The oil tank of a vacuum pump is topped up through a hole in its roof. This part closes that hole, and users open it with their fingers.

- Hole: G3/4 thread (26.44 mm, 14 threads an inch), 12 mm of it, starting 2 mm below a flat pad that reaches at least 18 mm from the hole's axis.
- At its mouth is a seat 33 diameter × 2 deep, holding an O-ring of 26.5 × 2.5.
- The O-ring must be squeezed by the same amount however hard the user turns.
- Tank pressure up to 0.5 bar gauge; mineral oil and its mist, up to 75 °C.
- Closing torque about 1 N m, without tools.
- Yearly need: 3,000.

Oil, warmth and a thread at 3,000 a year suit an injection moulding in PA6-GF30, with the thread formed in the tool.

The flange is 36 across and 3.5 thick. It covers the 33 seat by 1.5 all round and lands on the pad, so the O-ring is always pressed from 2.5 to 2, a squeeze of 20%, and extra torque goes into the pad.

The threaded shank is 14 long, which fills the 2 mm seat and the 12 mm of thread, and its end is tapered to find the hole. It is cored from below to about 19 mm. That leaves a wall of 3.5 at the crests, like the flange, and the core widens toward its mouth for draft.

A finger rib stands 11.5 high. It narrows from 33.5 × 4.4 at the foot to 29 × 3 at the top. The pads of finger and thumb centre about 20 mm apart on it, so for 1 N m they press with about 1 / 0.020 = 50 N each.

The part in build123d (millimetres):

```python
"""Filler plug."""

from build123d import *

G3_4 = (26.44, 1.814, 24.5)
PORT_THREAD_L = 14
PLUG_T = 3.5
FILLER_D = 36
RIB_H = 11.5


def turned(profile):
    """Revolves corners (diameter, z) about Z."""
    with BuildSketch(Plane.XZ) as section:
        Polygon(*[(d / 2, z) for d, z in profile], align=None)
    revolve(section.sketch, Axis.Z)


thread = G3_4
length = PORT_THREAD_L
flange_d = FILLER_D

with BuildPart() as part:
    d = thread[0]
    turned([(0, 0), (d - 7.4, 0), (d - 7, -length), (d - 2, -length), (d, 1 - length), (d, 0), (flange_d, 0), (flange_d - 0.2, PLUG_T - 0.8), (flange_d - 1.8, PLUG_T), (0, PLUG_T)])
    with BuildSketch(Plane.XY.offset(PLUG_T)):
        RectangleRounded(flange_d - 2.5, 4.4, 1.5)
    with BuildSketch(Plane.XY.offset(PLUG_T + RIB_H)):
        RectangleRounded(flange_d - 7, 3, 1.2)
    loft()

result = part.part
```
